A floating guitar bridge rocks on two posts; this is the post. Datum: its axis, at the body's face.

It screws into an M6 × 1 bushing, 20 long and flush with the face, in a hole 21 deep. The bridge plate is 2.5 thick with its underside at 2 above the face. It bears on the post from the tail side with a hard edge 0.4 high, centred at 4.3. That edge is curved to 3.6 mm radius in plan, flat on top and bevelled 45° below.

The plate's tail side rises by 12° in use and drops by 3.6°, and must return to exactly the same place each time. It pushes each post toward the neck with about 256 N. With the strings off, it must not jump out upward. The player sets the height from above with a key. At full travel a saddle comes within 3.5 of the axis near the post's top, so stay inside that and below 8.5. Two per guitar, 8,000 a year.

The post is turned from case-hardening steel 16MnCr5. Its groove is hardened and ground so that the plate's edge does not dent it, and the post is chromed.

The groove's floor is 4 mm across and 0.6 mm high, 0.2 mm more than the edge. The plate's edge has the larger radius, so it touches in one place and rocks instead of rubbing.

Below, the groove opens at 30° from the axis, steeper than the plate's 45° bevel. Above, it opens at 70°, or 20° from level, which clears the plate's 12° and still traps it under the head. The head is 6.5 mm across and ends 8 mm up, clear of the saddle.

The weakest section is the thread's 4.77 mm core at the face: 256 × 4.3 / 10.7 = 103 MPa. The 2.5 mm hexagon socket ends above the groove's floor, which stays solid. The thread reaches 15 mm down, leaving room to lower the post.

The model, in CadQuery:

```python
"""Pivot post."""

from math import cos, radians, tan
import cadquery as cq

FLOAT = 2
PLATE_T = 2.5
PLATE_Z = FLOAT + PLATE_T
POST_D = 6
POST_HEAD_D = 6.5
POST_WAIST = 4
POST_TOP = 8
POST_FOOT = -15
POST_KEY = 2.5
POST_FLANKS = (30, 70)  # from the axis; the upper one holds the plate down when the strings are off
KNIFE_LAND = 0.4
WAIST_H = 0.6
PIVOT_Z = PLATE_Z - KNIFE_LAND / 2


def turned(profile):
    """A round piece from its (radius, z) outline."""
    return cq.Workplane("XZ").polyline(profile).close().revolve(360, (0, 0, 0), (0, 1, 0))


def post_profile():
    r, head, waist = POST_D / 2, POST_HEAD_D / 2, POST_WAIST / 2
    lower, upper = [tan(radians(a)) for a in POST_FLANKS]
    low, high = PIVOT_Z - WAIST_H / 2, PIVOT_Z + WAIST_H / 2
    return [(r - 0.6, POST_FOOT), (r, POST_FOOT + 0.6), (r, low - (r - waist) / lower), (waist, low), (waist, high),
            (head, high + (head - waist) / upper), (head, POST_TOP - 0.4), (head - 0.4, POST_TOP)]


post = (
    turned([(0, POST_FOOT), *post_profile(), (0, POST_TOP)])
    .copyWorkplane(cq.Workplane("XY", origin=(0, 0, POST_TOP)))
    .polygon(6, POST_KEY / cos(radians(30)))
    .cutBlind(-POST_KEY)
    .pushPoints([(0, 0)])
    .hole(POST_KEY, POST_KEY + 0.3)
)

result = post
```
